Ten settings, with a clear click from each to the next, are wanted from a rotary selector in a car roof. A spring pushes this part into a notched wheel, and it has to ride over the teeth in both directions.

Radii are from the wheel's axis:
- Wheel: notches at 14.8 mm and tooth tips at 16.5 mm, every 22.5°; flanks rise at about 30°; 5 mm thick.
- Channel: 7.4 mm wide, between a housing face and a circuit board 7.5 mm apart. It starts at 17.1 mm and ends at 29.4 mm.
- Spring: 4.8 mm outside, 0.4 mm wire, seated at 29.4 mm. It must be 10.5 mm long when the part is in a notch. It pushes with 1.8 N there and 2.4 N on a tooth.
- The part must not turn in its channel or scratch the board.
- It is greased once, for life, at −30 to +85 °C.

60,000 pieces a year.

PA6 suits a small greased slider that is knocked by teeth. The part is moulded, and parted at its open end, so the nose that rides the wheel has no seam.

The nose has a 0.8 mm radius and sits between the 30° flanks. The cone behind it falls away at 40°, so only the round tip touches.

Four flats, 7.2 mm across at the open end, guide it in the channel with 0.2 mm of play sideways and 0.3 mm between housing and board, and keep it from turning. Their corners are rounded to 8.5 mm across. One corner is cut back to 3.7 mm from the axis and takes the gate, whose stub then lies in an empty corner of the channel and rubs on nothing.

A 5.1 mm bore holds the spring. Its floor is 3.2 mm behind the nose's centre, which gives the 10.5 mm spring length in a notch. The body ends 2.2 mm short of the spring's seat, enough for the 1.6 mm lift over a tooth.

CAD program (FreeCAD, mm):

```python
"""Plunger. Its axis is z, and its origin the centre of its nose. Four flats guide it, and keep its gate in an empty corner of the channel"""

import math
import FreeCAD as App
import Part
from FreeCAD import Vector

DRAFT = 0.6  # degrees, of the guide flats
PLUNGER_D = 8.5
PLUNGER_L = 11.5
NOSE_R = 0.8
PLUNGER_FLOOR = 3.2
PLUNGER_W, PLUNGER_FLAT = 7.2, 3.7  # across its guide flats, and from its axis to the gate's flat
DETENT_SPRING = dict(wire=0.4, outer=4.8, active_coils=7, free_length=15, fitted_length=10.5)


def nose(angle):
    a = math.radians(angle)
    return Vector(NOSE_R * math.cos(a), 0, NOSE_R * math.sin(a))


r, bore = PLUNGER_D / 2, DETENT_SPRING["outer"] / 2 + 0.15
tip = Vector(0, 0, -NOSE_R)
arc = Part.Arc(tip, nose(-70), nose(-50)).toShape()
outline = Part.makePolygon([
    nose(-50),
    Vector(r - 0.09, 0, 2.45),
    Vector(r, 0, PLUNGER_L),
    Vector(bore + 0.09, 0, PLUNGER_L),
    Vector(bore, 0, PLUNGER_FLOOR),
    Vector(1.4, 0, PLUNGER_FLOOR),
    Vector(0.6, 0, 1.2),
    Vector(0, 0, 1.2),
    tip,
])
profile = Part.Face(Part.Wire([arc] + outline.Edges))
plunger = profile.revolve(Vector(0, 0, 0), Vector(0, 0, 1), 360)

flats = [(0, PLUNGER_FLAT)] + [(angle, PLUNGER_W / 2) for angle in (45, 135, 225, 315)]
for angle, distance in flats:
    # each flat is at its full distance from the axis at the top, and leans inwards below
    waste = Part.makeBox(PLUNGER_D, 2 * PLUNGER_D, 2 * PLUNGER_L, Vector(distance, -PLUNGER_D, -PLUNGER_L / 2))
    waste.rotate(Vector(distance, 0, PLUNGER_L), Vector(0, 1, 0), DRAFT)
    waste.rotate(Vector(0, 0, 0), Vector(0, 0, 1), angle)
    plunger = plunger.cut(waste)

result = plunger
Part.show(result)
```
